Inside a robot's wrist, three identical short shafts each carry power between a mitre gear in an oil bath and a belt pulley in a dry space; with 300 robots a year that makes 900. Measured along the shaft from the point where the gear axes cross, the gear has a 10 mm bore and reaches from 13 to 34 mm, two 10 x 26 x 8 mm ball bearings stand at 34 to 42 and 70 to 78 mm, a lip seal for a 12 mm shaft lies at 61 to 68 mm, and the pulley, with a 10 mm bore, fills 78 to 92 mm and is covered by a 2 mm disc with a 4.5 mm hole. Gear and pulley have keyways 3 mm wide. An M4 set screw in the gear's hub, at 25 mm, bears on the middle of its key and keeps the gear from sliding off. Torque peaks at 1.6 N m in both directions, at up to about 5700 rpm.

The torque is small, so the bought parts set the diameters: 10 mm at gear, bearings and pulley, and 12 mm between the bearings. That thicker middle is the seal's track and also the shoulder for both inner rings.

C45 bar is turned, hardened under the seal lip because of the high speed, and ground on seats and track in one holding, so that they run true to each other. The bearing seats are 0.01 mm over size for a light press fit. Gear and pulley slide on.

Each end has a keyseat for a 3 x 3 x 10 mm key. The shaft stops at 91 mm, 1 mm inside the pulley, so an M4 screw through the disc clamps pulley and bearing ring against the shoulder. Its thread begins 3 mm inside the shaft, which gives the screw 6 mm to stretch and helps it stay tight. The price is a thin floor, about 1 mm, between that hole and the keyseat.

The part in CadQuery (millimetres):

```python
"""Cross shaft."""

import math
import cadquery as cq

LEAD_IN = 0.5
TIGHT = 0.01  # interference of a bearing on its shaft
PITCH = {3: 0.5, 4: 0.7, 5: 0.8, 6: 1, 8: 1.25, 10: 1.5, 16: 2}
CLEARANCE = {3: 3.4, 4: 4.5, 5: 5.5, 6: 6.6, 8: 9, 10: 11}
POINT = math.tan(math.radians(20))

TOOTH_LENGTH = 11
DISC_THICK = 2
BEARINGS = {"6000": (10, 26, 8), "6002": (15, 32, 9), "626": (6, 19, 6), "6004": (20, 42, 12), "6907": (35, 55, 10), "6808": (40, 52, 7), "6704": (20, 27, 4), "MR128": (8, 12, 3.5)}
SHAFT = 10
BEVEL_MOUNT = 34
BEVEL_KEY = 25
BEVEL_NOSE = 13
FORK_SEAT = 73
CROSS_SEAL = (12, 22, 7)
CARTRIDGE_FLANGE_THICK = 5
PULLEY_FOOT = FORK_SEAT + CARTRIDGE_FLANGE_THICK
PULLEY_BOSS = 3
PULLEY_TOP = PULLEY_FOOT + PULLEY_BOSS + TOOTH_LENGTH
SHAFT_END, THREAD_SUNK = PULLEY_TOP - 1, 3  # the thread begins inside the shaft, so that the pulley's screw has a length to stretch
PULLEY_SCREW = (4, 12, PULLEY_TOP + DISC_THICK - SHAFT_END + THREAD_SUNK)  # size, length, grip
SMALL_KEY = (3, 3, 10, 1.8)

CROSS_BEARINGS = (BEVEL_MOUNT, PULLEY_FOOT - BEARINGS["6000"][2])
CROSS_KEY = PULLEY_FOOT + 6.5


def cross_shaft_profile():
    r, seat, collar, end = SHAFT / 2 - 0.01, (SHAFT + TIGHT) / 2, CROSS_SEAL[0] / 2, SHAFT_END
    low, high = CROSS_BEARINGS[0] + BEARINGS["6000"][2], CROSS_BEARINGS[1]
    return [(0, BEVEL_NOSE), (r - LEAD_IN, BEVEL_NOSE), (r, BEVEL_NOSE + LEAD_IN), (r, BEVEL_MOUNT - 0.5), (seat, BEVEL_MOUNT), (seat, low), (collar, low), (collar, high - 1), (collar - 0.3, high), (seat, high),
            (seat, PULLEY_FOOT), (r, PULLEY_FOOT + 0.5), (r, end - LEAD_IN), (r - LEAD_IN, end), (0, end)]


def screw_hole_profile():
    """The clearance hole of the pulley's screw, and the blind tapped hole below it."""
    size, length, grip = PULLEY_SCREW
    pitch, face = PITCH[size], SHAFT_END - THREAD_SUNK
    thread_depth = math.ceil(length - grip + 1.5 * pitch)
    drill_depth = thread_depth + 2 * pitch
    r, core = CLEARANCE[size] / 2, (size - pitch) / 2
    return [(0, face + grip), (r, face + grip), (r, face), (size / 2, face), (size / 2, face - thread_depth), (core, face - thread_depth),
            (core, face - drill_depth), (0, face - drill_depth - POINT * core)]


def turn(profile):
    """Revolves a (radius, height) profile about z."""
    return cq.Workplane("XZ").polyline(profile).close().revolve(360, (0, 0), (0, 1))


def keyseat(diameter, key, middle):
    """The keyway on the +x side of a shaft along z."""
    floor = cq.Plane(origin=(diameter / 2 - key[3], 0, middle), xDir=(0, 0, 1), normal=(1, 0, 0))
    return cq.Workplane(floor).slot2D(key[2], key[0]).extrude(key[1])


shaft = turn(cross_shaft_profile()).cut(turn(screw_hole_profile()))
for middle in (CROSS_KEY, BEVEL_KEY):
    shaft = shaft.cut(keyseat(SHAFT, SMALL_KEY, middle))

result = shaft
```
